This part closes the hub of a small folding tripod from below and carries the legs' pivot pins. Heights are from the pin centres, radii from the stand's axis.

- Three steel pins, 3 × 14 mm, lie tangentially at radius 9.5, 120° apart. Hub tongues 2.8 wide hold them down.
- Each pin carries a leg knuckle 7 wide and a rubber washer 8 across, squeezed to 1.15 beside it. The knuckle is centred on the leg's radial line and the washer lies anticlockwise of it, seen from above, so the pin's middle is 0.575 off that line, the same way.
- Legs swing from 20° below level to straight down. There the heel, 4.5 mm inside the pin, needs a stop.
- The hub's rim is at +3.8 and 30.8 across. Inside it is a conical recess, 17.2 across at the rim and 12.8 at its flat roof at +8.3.
- A 1/4-20 screw comes up the axis into a nut, in a pocket of the hub whose floor, 2.5 thick, is the recess's roof. Its 9.5 mm head bears at −3.4.

A hand leaning on the lamp pushes each pin down with about 400 N. Indoor use; 200,000 a year.

The pins bend the cap down around the screw's head, so strength near the axis decides the shape. I mould it in 30 % glass-filled nylon, in a straight pull.

Three forks, 8.15 mm wide, take knuckle and washer. Their inner walls stand 5.0 mm from the axis and stop the folded legs. That leaves only about 1.5 to 1.7 mm beside the 6.6 mm screw hole, so these webs must be deep. A conical collar rises 4.5 mm above the rim into the hub's recess and ties the three lobes together. It makes the webs 11.7 mm deep, from the head's seat to the recess roof, and the screw clamps it there. I estimate 45 MPa in them, to be tested.

The pins drop into open-topped seats, and a 0.6 mm lead-in at each fork guides the washer. The lobes stay solid at their roots; small tapered holes core them further out, at radius 10.3.

The model, in FreeCAD:

```python
"""Hub cap."""

import math

import FreeCAD as App
import Part
from FreeCAD import Vector

MOUNT_LEN = 5.5
LEG_AZIMUTHS = (-30, 90, 210)
PIVOT_R = 9.5
PIN_D = 3
PIN_LEN = 14
FORK_LEAD = 0.6
BRAKE_D = 8
BRAKE_GAP = 1.15
KNUCKLE_W = 7
HEEL = 4.5
HUB_TOP = 16.5
HUB_RIM = 3.8
HUB_RIM_R = 15.4
CAP_BOTTOM = -5.5
CAP_ROUND = 6.5
HUB_WALL = 2.5
CAP_CORE_R = 10.3
COLLAR_R = 8.2
COLLAR_TOP_R = 6
HUB_STUD_LEN = 25.4
STUD_HEAD_D = 9.5
STUD_HOLE = 6.6
HUB_NUT_H = 5.2

ORIGIN = Vector(0, 0, 0)
Z_AXIS = Vector(0, 0, 1)


def turned(*corners):
    """A solid about z from corners (r, z); a third number is the radius of the arc that leads to a corner."""
    points = [Vector(0, corner[0], corner[1]) for corner in corners]
    edges = []
    for start, end, corner in zip(points, points[1:], corners[1:]):
        if len(corner) > 2:
            radius = corner[2]
            chord = end - start
            sagitta = radius - math.sqrt(radius**2 - (chord.Length / 2) ** 2)
            outwards = Vector(0, chord.z, -chord.y) * (sagitta / chord.Length)
            middle = (start + end) * 0.5 + outwards
            edges.append(Part.Arc(start, middle, end).toShape())
        else:
            edges.append(Part.LineSegment(start, end).toShape())
    edges.append(Part.LineSegment(points[-1], points[0]).toShape())
    return Part.Face(Part.Wire(edges)).revolve(ORIGIN, Z_AXIS, 360)


def rectangle(x, y, z, length, width):
    """A level rectangular wire centred on a point."""
    dx, dy = length / 2, width / 2
    return Part.makePolygon([
        Vector(x - dx, y - dy, z),
        Vector(x + dx, y - dy, z),
        Vector(x + dx, y + dy, z),
        Vector(x - dx, y + dy, z),
        Vector(x - dx, y - dy, z),
    ])


def flared(x, length, width, bottom, top, angle):
    """A block across the fork at azimuth 0 whose sides lean outwards by an angle."""
    grow = 2 * (top - bottom) * math.tan(math.radians(angle))
    lower = rectangle(x, BRAKE_GAP / 2, bottom, length, width)
    upper = rectangle(x, BRAKE_GAP / 2, top, length + grow, width + grow)
    return Part.makeLoft([lower, upper], True, True)


FORK_W = KNUCKLE_W + BRAKE_GAP
CAP_SEAT, NUT_SEAT = HUB_TOP + MOUNT_LEN - HUB_STUD_LEN, HUB_TOP - HUB_NUT_H - 0.5
COLLAR_TOP = NUT_SEAT - HUB_WALL  # the floor of the nut's pocket lies on it


def collar():
    return turned((0, HUB_RIM), (COLLAR_R, HUB_RIM), (COLLAR_TOP_R, COLLAR_TOP), (0, COLLAR_TOP))


def cap_dome():
    r, seat = HUB_RIM_R - 0.5, STUD_HEAD_D / 2 + 1.5
    return turned(
        (0, CAP_SEAT),
        (seat, CAP_SEAT),
        (seat + 0.5, CAP_BOTTOM),
        (r - 0.1 - CAP_ROUND, CAP_BOTTOM),
        (r - 0.1, CAP_BOTTOM + CAP_ROUND, CAP_ROUND + 0.1),
        (r, HUB_RIM),
        (0, HUB_RIM),
    )


cap = cap_dome().fuse(collar())
cap = cap.cut(
    turned((0, CAP_SEAT), (STUD_HOLE / 2, CAP_SEAT), (STUD_HOLE / 2 + 0.11, COLLAR_TOP), (0, COLLAR_TOP))
)

# forks; the floor of each stops the folded leg
fork = flared(PIVOT_R - HEEL + 15 / 2, 15, FORK_W, CAP_BOTTOM, COLLAR_TOP, 0.5)

# lead-in for knuckle and ring, open through the collar
lead = flared(PIVOT_R, BRAKE_D, FORK_W, HUB_RIM - FORK_LEAD, HUB_RIM, 35)
widening = 2 * FORK_LEAD * math.tan(math.radians(35))
opening = flared(PIVOT_R, BRAKE_D + widening, FORK_W + widening, HUB_RIM, COLLAR_TOP, 0.5)

# seats for the pins
seat_len = PIN_LEN + 0.3
seat_y = (BRAKE_GAP - seat_len) / 2
pin = Part.makeCylinder(PIN_D / 2, seat_len, Vector(PIVOT_R, seat_y, 0), Vector(0, 1, 0))
slot = Part.makeBox(PIN_D, seat_len, HUB_RIM, Vector(PIVOT_R - PIN_D / 2, seat_y, 0))

for tool in (fork, lead, opening, pin, slot):
    for azimuth in LEG_AZIMUTHS:
        cap = cap.cut(tool.rotated(ORIGIN, Z_AXIS, azimuth))

core = turned((0, HUB_RIM - 5.5), (1.2, HUB_RIM - 5.5), (1.5, HUB_RIM), (0, HUB_RIM))
core = core.translated(Vector(CAP_CORE_R, 0, 0))
for azimuth in LEG_AZIMUTHS:
    cap = cap.cut(core.rotated(ORIGIN, Z_AXIS, azimuth + 60))

result = cap.removeSplitter()
Part.show(result)
```
